A program card stands in a slot in an instrument's front, and a hinged cover must close over it and stay shut by magnet, yet open with one finger. Measure from the hinge pin's axis, up the front and outward: the pin is 3 mm thick and 18 mm long, fixed in a lug 7.4 mm wide; the frame's seat lies 6 mm inward; the card, 54 x 3.3 mm, is centred 40.5 mm up and ends 3.1 mm outward; a magnet of 5 x 2 mm lies flush in the seat 74.5 mm up; and a wall 6 mm below the pin stops the cover at 90°. The frame is 20 mm wide with round ends, its upper end 88.5 mm above the pin. It is handled daily in a laboratory, and 300 a year are needed.

At 300 a year a mould does not pay for such a small piece, so it is printed in nylon powder, which also makes a tough hinge.

The flap continues the frame's round-ended outline, 20 mm wide, with a 2 mm radius on its outer edge. A pocket of 12 x 58 mm clears the card by 0.9 mm at its end and leaves a 2 mm front and 4 mm sides.

At the foot, an 8 mm gap straddles the lug with 0.3 mm play each side, between two 6 mm knuckles. Their 3.3 mm bore turns freely on the pin. The knuckles have a radius of 5.7 mm and so pass the stop wall by 0.3 mm. The flap's outer face lies 6 mm from the pin, and lands flat on that wall at 90°.

A 5.1 mm hole, 2 mm deep, takes a magnet opposite the frame's. It sits near the free end, where its pull has a long lever.

One finger would find no hold on a free end that is smooth and flush with the frame. Opening takes about 5 N there, and at a friction of 0.3 a gloved finger would have to press with 17 N to pull that much. So the end is cut back by 4 mm over the 8 mm next to the seat. This lets in the tip of a gloved finger, which hooks behind the lip, 4 mm thick, that is left.

The part in CadQuery (millimetres):

```python
"""Card flap, shut. The origin is the middle of the whole outline, on the instrument's front,
with y up the front and z outward; the pin's axis runs along x through FLAP_PIN."""

import cadquery as cq

CARD_COVER = (20, 108)
CARD_SEAT = 5
CARD_PROUD = 17
FLAP_PIN = (0, -34.5, 11)
CARD_UP = 6
FINGER_GAP = (4, 8)  # depth and height of the undercut at the free end


def block(xs, ys, zs):
    return cq.Workplane(origin=(xs[0], ys[0], zs[0])).box(
        xs[1] - xs[0], ys[1] - ys[0], zs[1] - zs[0], centered=False
    )


def card_cover():
    """The round-ended black block of which frame and flap are the two parts."""
    return (
        cq.Workplane("XY", origin=(0, 0, -3))
        .slot2D(CARD_COVER[1], CARD_COVER[0], 90)
        .extrude(CARD_PROUD + 3)
        .faces(">Z")
        .edges()
        .fillet(2)
    )


cover, (_, v, w) = card_cover(), FLAP_PIN

knuckle = (
    cq.Workplane("YZ", origin=(-20, v, w))
    .circle(CARD_PROUD - w - 0.3)
    .extrude(40)
)
profile = block((-20, 20), (v, 60), (CARD_SEAT, CARD_PROUD)).union(knuckle)

flap = (
    cover.intersect(profile)
    .cut(block((-4, 4), (v - 7, v + 5), (0, 20)))
    .cut(block((-6, 6), (CARD_UP - 29, CARD_UP + 29), (0, CARD_PROUD - 2)))
    .cut(cq.Workplane("YZ", origin=FLAP_PIN).circle(3.3 / 2).extrude(10, both=True))
    .cut(cq.Workplane("XY", origin=(0, 40, CARD_SEAT)).circle(5.1 / 2).extrude(2))
    # a fingertip hooks behind the lip that this leaves
    .cut(block((-20, 20), (CARD_COVER[1] / 2 - FINGER_GAP[0], 60), (0, CARD_SEAT + FINGER_GAP[1])))
)

result = flap
```
